Outboard side plate of a right-hand mecanum wheel, 60 a year. Origin: the wheel's centre, z outboard.

Eight rollers stand every 45 degrees, their middles 119 mm from the axis, the first 3 degrees anticlockwise of a drum screw. They lean 45 degrees, outboard ends anticlockwise as seen from outside. A roller is 162 long, 67 thick in the middle and 42.8 at its ends. Its fixed axle ends in a 22 mm foot, 85.5 from the roller's middle, and an M10 bolt with a 20 mm washer and nut clamps it. Rollers must come out towards the rim.

Inboard lies a drum (168 outside, 136 inside, face at z = 48) with eight M8 screws and, midway between screws, two opposite 8 mm dowels, all on a 154 circle. The hub's flange, 124 across, ends at z = 52, with eight M8 on 104.

The rollers run on a 305 circle and floor steps reach 5 mm. Stay below z = 80. One foot carries up to 5.4 kN in a hard stop. Keep it light; we have no five-axis machine.

Light and without five axes: I turn a 6061-T6 disc of 290 x 30 mm, then mill the same pocket eight times on an indexing angle plate. At 290 mm the rim passes 7.5 mm above the floor, so the plate itself clears a 5 mm step. M10 nuts wouldn't: they would stand 2.2 mm past the rim, 5.3 mm above the floor, and under the cart's weight the rollers' polyurethane treads give more than the 0.3 mm that is left. So I ask the wheel's designer for M8 x 200 axle bolts of class 12.9 with M8 lock nuts on 16 mm M8 washers, and for 9 mm bolt holes in the inboard plate, as here. The corners of these nuts come level with the rim, and 28 N m clamps with the same 19 kN as an M10 bolt at 35 N m. No plate should be made before the designer agrees, as the brief's M10 bolts don't pass its 9 mm holes.

Each pocket is open to the rim, so a roller slides in sideways. It narrows in steps along the barrel and leaves 1.5 mm at the roller's end face. At the bottom is a cradle 22.1 mm wide with a round end, into which the floor's load presses the foot. About 2.2 mm of the foot's length bears there: 5,400 / (22 x 2.2) = 112 MPa, which this alloy stands. The bolt clamps a 5.5 mm web between foot and washer.

A recess of 124 x 4 mm centres the plate on the hub. The drum's screws and the hub's have sunk heads in a shallow dish, so they stay inside the plate's face at z = 78. There is no hole in the middle, which covers the shaft's end.

CAD program (build123d, mm):

```python
"""Outer plate RH."""

import math
from build123d import *

WHEEL_R = 152.5
WHEEL_W = 156
DISC_D, DISC_T, DISC_CHAMFER = 290, 30, 3
DISH_D, DISH_DEPTH = 200, 4
HUB_PCD, DRUM_PCD, CBORE_D, HUB_CBORE, DRUM_CBORE = 104, 154, 14, 12, 9
DOWEL_HOLE = 8.02
DOWEL_TURN = 22.5
DOWEL_VENT = 6.6  # the step between hole and vent shuts the dowel in
ROLLERS, ROLLER_SKEW, ROLLER_TURN = 8, 45, 3
ROLLER_D = 67
ROLLER_L = 162
ROLLER_POCKETS = ((65, 66), (54, 77), (47, 82.5))  # width, and floor along the roller's axis
CRADLE_W = 22.1  # each axle's foot lies in a cradle of its plate, into whose round end the floor presses it
NUT_POCKET_W, NUT_SEAT = 24, 91
AXLE_L = 171
AXLE_BOLT_HOLE = 9  # for M8: the nuts of M10 bolts would stand 2.2 past the rim
SHIM_T = 0.5  # 0.2 to 0.8 is picked for each roller, so that it pushes tightly into its cradles and the bolt bends no plate
DRUM_BORE = 136
DRUM_THREAD = 23
DOWEL_DEPTH = 12
HUB_FLANGE = 124
HUB_PILOT = 4
CLEAR = {3: 3.4, 4: 4.5, 5: 5.5, 6: 6.6, 8: 9, 10: 11, 12: 13.5, 16: 17.5}
ROLLER_CIRCLE = WHEEL_R - ROLLER_D / 2
DRUM_L = WHEEL_W - 2 * DISC_T
UP = (Align.CENTER, Align.CENTER, Align.MIN)


def polar(radius, angle):
    return radius * math.cos(math.radians(angle)), radius * math.sin(math.radians(angle))


def circle_of(diameter, count, start=0):
    return [polar(diameter / 2, start + 360 * k / count) for k in range(count)]


def half_section(*points):
    """The half section of a turned piece, as (diameter, z)."""
    with BuildSketch(Plane.XZ) as section:
        Polygon(*[(d / 2, z) for d, z in points], align=None)
    return section.sketch


def roller_frame(angle, hand=1):
    """A roller's place in its wheel: Z along its axis, X away from the wheel's axis."""
    return Rot(Z=angle) * Pos(ROLLER_CIRCLE, 0, 0) * Rot(X=-hand * ROLLER_SKEW)


def cradle_floor(face):
    """Along the roller's axis; the inner plate also takes the shim."""
    return AXLE_L / 2 + (SHIM_T if face < 0 else 0)


def roller_pocket(face):
    """What a side plate gives up to one roller end, its axle's foot and its nut; all these pockets are open to the rim."""
    with BuildPart() as pocket:
        for width, floor in (*ROLLER_POCKETS, (CRADLE_W, cradle_floor(face))):
            with BuildSketch(Plane.XY.offset(floor)):
                SlotCenterPoint((width / 2, 0), (0, 0), width)
            extrude(amount=-floor / 2 - 5)
        with Locations((0, 0, ROLLER_L / 2)):
            Cylinder(AXLE_BOLT_HOLE / 2, NUT_SEAT - ROLLER_L / 2, align=UP)
        with BuildSketch(Plane.XY.offset(NUT_SEAT)):
            SlotCenterPoint((NUT_POCKET_W, 0), (0, 0), NUT_POCKET_W)
        extrude(amount=2 * NUT_POCKET_W)
    return pocket.part


def plate_blank(face):
    """A side plate as turned, with the origin at the wheel's centre. face: 1 outer, -1 inner."""
    low, top, floor = DRUM_L / 2, WHEEL_W / 2, WHEEL_W / 2 - DISH_DEPTH
    rim = [(DISC_D - 2, low), (DISC_D, low + 1), (DISC_D, top - DISC_CHAMFER), (DISC_D - 2 * DISC_CHAMFER, top)]
    if face > 0:
        middle = [(DISH_D, top), (DISH_D - 2 * DISH_DEPTH, floor), (0, floor), (0, low + HUB_PILOT), (HUB_FLANGE, low + HUB_PILOT), (HUB_FLANGE, low + 0.5), (HUB_FLANGE + 1, low)]
    else:
        middle = [(DRUM_BORE + 2, top), (DRUM_BORE, top - 1), (DRUM_BORE, low + 1), (DRUM_BORE + 2, low)]
    with BuildPart() as blank:
        revolve(half_section(*rim, *middle), Axis.Z)
    return blank.part


face = 1

blank, pocket, floor = plate_blank(face), roller_pocket(face), WHEEL_W / 2 - DISH_DEPTH
with BuildPart() as plate:
    add(blank)
    with Locations(*[roller_frame(face * ROLLER_TURN + 360 * k / ROLLERS) for k in range(ROLLERS)]):
        add(pocket, mode=Mode.SUBTRACT)
    with Locations((0, 0, floor)):
        for circle, depth in ((DRUM_PCD, DRUM_CBORE), (HUB_PCD, HUB_CBORE)) if face > 0 else ():
            with Locations(*circle_of(circle, 8)):
                CounterBoreHole(CLEAR[8] / 2, CBORE_D / 2, depth, DISC_T)
    with Locations(*[(x, y, DRUM_L / 2) for x, y in circle_of(DRUM_PCD, 2, face * DOWEL_TURN)]):
        Hole(DOWEL_HOLE / 2, DOWEL_DEPTH + 2)
        Hole(DOWEL_VENT / 2, DISC_T)
    if face < 0:
        with Locations(*[(x, y, DRUM_L / 2) for x, y in circle_of(DRUM_PCD, 8)]):
            Hole(8 / 2, DRUM_THREAD)

result = plate.part
```
